This part closes the battery and electronics bay on the back of a small unmanned aircraft, comes off at each battery change and carries the fin; 150 are needed a year. With x aft, y right and z up, the opening runs from x = -154.2 to 180.4, is 61.4 mm to each side in front, and narrows to 38.6 at x = 148 and 21 at 177, with rounded rear corners; the skin round it is 0.8 mm thick, its inside on the centreline at z of about 155 in front, 160 at x = -75 and 148 at the rear. Ledges support it ahead of x = -133 and behind 156, with M2.5 threads at (-141, ±55) and (172, ±15), a bulkhead at x = 30 props it from below at y = ±40 to 48, and the fin has tabs 24 × 2.8 mm at x = 45 and 135 and brings 6 N sideways, 35 mm up, in full sun. A printed keel, a piece of its own, is glued under the cover and round the fin's rear tab: it is 8 mm wide, reaches down to z = 143 and runs from x = 120 to 166.5, where two arms spread to y = ±18.5 just ahead of the rear screws.

The cover has to lie flush, survive frequent removal and stay straight between ledges that are 289 mm apart. I print it solid in ASA, which stands sunlight, and paint it. Printing lets me add a stiffening edge to a thin curved sheet without a second piece.

The sheet is about 0.95 mm thick and ends 0.05 mm proud of the skin, with 0.4 mm of gap all round. Between the ledges a lip 1.3 mm thick runs down each long edge, to 3 mm below the inside of the skin. It starts 1 mm clear of the ledges, and its front end ramps over 8 mm. It is printed standing on a long edge.

Four 2.9 mm holes take the screws. Two slots of 25 × 3.1 mm leave the fin's tabs room for glue. The sheet alone is thin for the fin's bending of 6 N × 35 mm = 210 N mm, so the keel must be glued under the rear slot, to sheet and tab, before the cover flies. It leads the bending to the two rear screws, which stand 30 mm apart and so take at most 7 N each, one up and one down.

The part in FreeCAD (millimetres):

```python
"""Top cover."""

import math
import FreeCAD as App
import Part
from FreeCAD import Vector

DIHEDRAL, CHORD_RISE = 1.8, 1  # degrees: the chord plane rises outward and aft
CHORD_Z = 116.6  # the chord plane at x = y = 0
SKIN = 0.8
SEAM = 0.4  # gap round a panel
BOND = 0.15
PLAN = [(0, -274, 234), (14, -274, 232), (27, -273, 221), (39, -270, 203), (48, -257, 189), (61, -235, 168), (77, -205, 147), (90, -182, 140),
        (102, -161, 137), (116, -139, 137), (138, -113, 140), (160, -96, 143), (182, -83, 147), (220, -62, 153), (260, -40, 160)]
FOIL = [(0, 12, 8), (70, 14, 8), (120, 16, 7.5), (180, 14.5, 6.5), (260, 12.4, 4.9)]
BACK = [(-275, 5, 36, 62), (-250, 16, 39, 72), (-215, 29, 46, 92), (-176, 38, 52, 110), (-130, 43, 55, 124), (-75, 44, 55, 130), (0, 41, 50, 128),
        (80, 36, 38, 116), (150, 30, 22, 92), (200, 25, 10, 68), (235, 22, 6, 54)]
BELLY = [(-275, 4, 36, 62), (-250, 15, 38, 72), (-215, 31, 45, 92), (-176, 44, 53, 112), (-130, 54, 61, 126), (-75, 57, 62, 128), (0, 56, 60, 126),
         (80, 47, 45, 114), (150, 33, 24, 92), (200, 22, 10, 68), (235, 18, 6, 54)]
NOSE_DROOP, DROOP_FROM = 2.4, -90
END_ROUND = 14  # nose and tail
REFLEX_FROM = 0.3  # share of the chord; the reflex gives a nose-up moment of 0.02, so that the wing trims with its elevons near neutral


def curve(rows, t):
    """The row at t, on smooth curves through the rows that never overshoot them."""
    t = min(max(t, rows[0][0]), rows[-1][0])
    k = min(sum(r[0] <= t for r in rows), len(rows) - 1) - 1
    h = rows[k + 1][0] - rows[k][0]
    s, out = (t - rows[k][0]) / h, []
    for i in range(1, len(rows[0])):
        a, b, c = ((rows[j + 1][i] - rows[j][i]) / (rows[j + 1][0] - rows[j][0]) for j in (max(k - 1, 0), k, min(k + 1, len(rows) - 2)))
        p, q = (2 * u * v / (u + v) if u * v > 0 else 0 for u, v in ((a, b), (b, c)))
        out.append((1 + 2 * s) * (1 - s) ** 2 * rows[k][i] + s * (1 - s) ** 2 * h * p + s * s * (3 - 2 * s) * rows[k + 1][i] + s * s * (s - 1) * h * q)
    return out


def aerofoil(u, height, depth, side):
    """How far a skin lies from the chord at share u of it: round nose, crest at 29%. Aft of that both skins sink, and the camber line turns up into the trailing edge."""
    reflex = height * (max(u - REFLEX_FROM, 0) / (1 - REFLEX_FROM)) ** 2
    return math.sqrt(u) * (1 - u) ** 1.25 / 0.351 * (height - reflex if side > 0 else depth + reflex)


def parting(x, y):
    """Height of the line along which the two centre shells meet."""
    droop = NOSE_DROOP * (min(x - DROOP_FROM, 0) / (PLAN[0][1] - DROOP_FROM)) ** 2
    spread = abs(y) if abs(y) > 60 else 30 + y * y / 120
    return CHORD_Z + spread * math.tan(math.radians(DIHEDRAL)) + x * math.tan(math.radians(CHORD_RISE)) - droop


def centre_point(u, y, side):
    """The inside of the upper (side 1) or lower (-1) centre shell, at share u of the chord."""
    lead, trail = curve(PLAN, abs(y))
    x = lead + u * (trail - lead)
    crown, deck, foot = curve(BACK if side > 0 else BELLY, x)
    t = min(max((abs(y) - deck) / (foot - deck), 0), 1)
    share = (1 - t) ** 3 * (1 + 3 * t)
    ends = math.prod(math.sqrt(max(e * (2 - e), 0)) for e in (min((x - lead) / END_ROUND, 1), min((trail - x) / END_ROUND, 1)))
    hull = crown * ends * (1 - (0.4 if side > 0 else 0.1) * (y / foot) ** 2)
    wing = aerofoil(u, *curve(FOIL, abs(y)), side)
    return Vector(x, y, parting(x, y) + side * (BOND / 2 + wing + (hull - wing) * share))


def skin_z(x, y, side, out=0.0):
    """Height of the skin over a place in the plan, so far outside its inner face."""
    def inner(x, y):
        lead, trail = curve(PLAN, abs(y))
        return centre_point(min(max((x - lead) / (trail - lead), 0.004), 1), y, side).z

    z = inner(x, y)
    return z + side * out * math.hypot(1, inner(x + 0.5, y) - inner(x - 0.5, y), inner(x, y + 0.5) - inner(x, y - 0.5)) if out else z


def rounded_outline(corners):
    """A flat face from corners (x, y, radius)."""
    points = [Vector(x, y, 0) for x, y, radius in corners]
    arcs = []
    for k, corner in enumerate(points):
        radius = corners[k][2]
        before = (points[k - 1] - corner).normalize()
        after = (points[(k + 1) % len(points)] - corner).normalize()
        half = before.getAngle(after) / 2
        reach = radius / math.tan(half)
        middle = corner + (before + after).normalize() * (radius / math.sin(half) - radius)
        arcs.append((corner + before * reach, middle, corner + after * reach))
    edges = []
    for k, arc in enumerate(arcs):
        edges.append(Part.Arc(*arc).toShape())
        edges.append(Part.LineSegment(arc[2], arcs[(k + 1) % len(arcs)][0]).toShape())
    return Part.Face(Part.Wire(edges))


def both_sides(corners):
    return corners + [(c[0], -c[1], *c[2:]) for c in corners[::-1]]


def prism(face, low=-40, high=250):
    return face.translated(Vector(0, 0, low)).extrude(Vector(0, 0, high - low))


def slab(x0, x1, y0, y1, z0=-40, z1=250):
    return Part.makeBox(x1 - x0, y1 - y0, z1 - z0, Vector(x0, y0, z0))


DECK = [(-254, 42, 6), (-208, 58, 120), (-150, 61, 200), (10, 61, 500), (148, 39, 40), (180, 19, 6)]  # half outline of hatch and cover together
BRIDGE, PANEL_CORNER = (-179, -154), 2  # the strip of shell between them
COVER_SCREWS = [(-141, 55), (172, 15)]
PANEL_SCREW_HOLE = 2.9
FIN_TABS = (45, 135)
FIN_TAB = 24
FIN_TAB_THICK = 2.8


def deck_outline():
    return rounded_outline(both_sides(DECK))


def panel_prism():
    """The top cover's outline, seen from above, as a tall block."""
    seam = BRIDGE[1] + SEAM / 2
    block = prism(deck_outline()).common(slab(seam, 200, -80, 80))
    corners = [e for e in block.Edges if abs(e.CenterOfMass.x - seam) < 0.1 and abs(e.CenterOfMass.y) > 1]
    return block.makeFillet(PANEL_CORNER, corners)


def rounded_box(x, y, long, wide, radius):
    return rounded_outline([(x + a * long / 2, y + b * wide / 2, radius) for a, b in ((-1, -1), (1, -1), (1, 1), (-1, 1))])


PANEL_OUT = SKIN + 0.05
PANEL_IN = -0.1
FRAME_ENDS = (-133, 156)  # between the two frames, a lip stiffens the cover's edges
LIP_THICK, LIP_DEEP, LIP_RAMP = 1.3, 3, 8  # below the inside of the skin


def deck_surface(out):
    """The back of the centre section under the top cover."""
    rows = [(-260, 45), (-208, 64), (-150, 67), (10, 67), (148, 46), (186, 27)]
    xs = [-158 + 21.5 * k for k in range(17)]
    halves = [curve(rows, x)[0] + 2 for x in xs]
    grid = [[Vector(x, half * k / 10, skin_z(x, half * k / 10, 1, out)) for k in range(-10, 11)] for x, half in zip(xs, halves)]
    surface = Part.BSplineSurface()
    surface.approximate(Points=grid, DegMin=3, DegMax=3, Continuity=2, Tolerance=0.03, ParamType="ChordLength")
    return surface.toShape()


def under_deck(out, depth):
    return deck_surface(out).extrude(Vector(0, 0, -depth))


def on_skin(x, y, side):
    """A place on a centre shell, and the direction square to it and pointing out."""
    slope = [skin_z(x + a, y + b, side) - skin_z(x - a, y - b, side) for a, b in ((0.5, 0), (0, 0.5))]
    normal = Vector(-slope[0], -slope[1], 1).normalize() * side
    return Vector(x, y, skin_z(x, y, side)), normal


def panel_places(spots):
    return [on_skin(x, s * y, 1) for x, y in spots for s in (1, -1)]


def rod(place, d, low, high):
    """A round along the normal of a place."""
    point, normal = place
    return Part.makeCylinder(d / 2, high - low, point + normal * low, normal)


def cover_lips():
    (x0, x1), outline = (FRAME_ENDS[0] + 1, FRAME_ENDS[1] - 1), deck_outline()
    root = skin_z(x0, DECK[2][1], 1, -0.1) + 0.7
    sole = [(x, skin_z(x, max(v.Y for v in outline.common(slab(x, x + 0.1, 0, 80)).Vertexes), 1) - LIP_DEEP) for x in spread(x0 + LIP_RAMP, x1, 15)]
    profile = [(x0, root), *sole, (x1, 170), (x0, 170), (x0, root)]
    lips = Part.Face(Part.makePolygon([Vector(x, -80, z) for x, z in profile])).extrude(Vector(0, 160, 0))
    return lips.cut(prism(outline.makeOffset2D(-LIP_THICK)))


def fin_slot(x):
    return rounded_box(x, 0, FIN_TAB + 1, FIN_TAB_THICK + 0.3, 0.5)


def spread(a, b, count):
    return [a + (b - a) * k / (count - 1) for k in range(count)]


screws = [rod(place, PANEL_SCREW_HOLE, -3, 3) for place in panel_places(COVER_SCREWS)]
slots = [prism(fin_slot(x)) for x in FIN_TABS]

hollow = under_deck(PANEL_IN, 8).cut(cover_lips())
part = under_deck(PANEL_OUT, 2 * LIP_DEEP).common(panel_prism())
part = part.cut(hollow)
for tool in screws + slots:
    part = part.cut(tool)

result = part
Part.show(result)
```
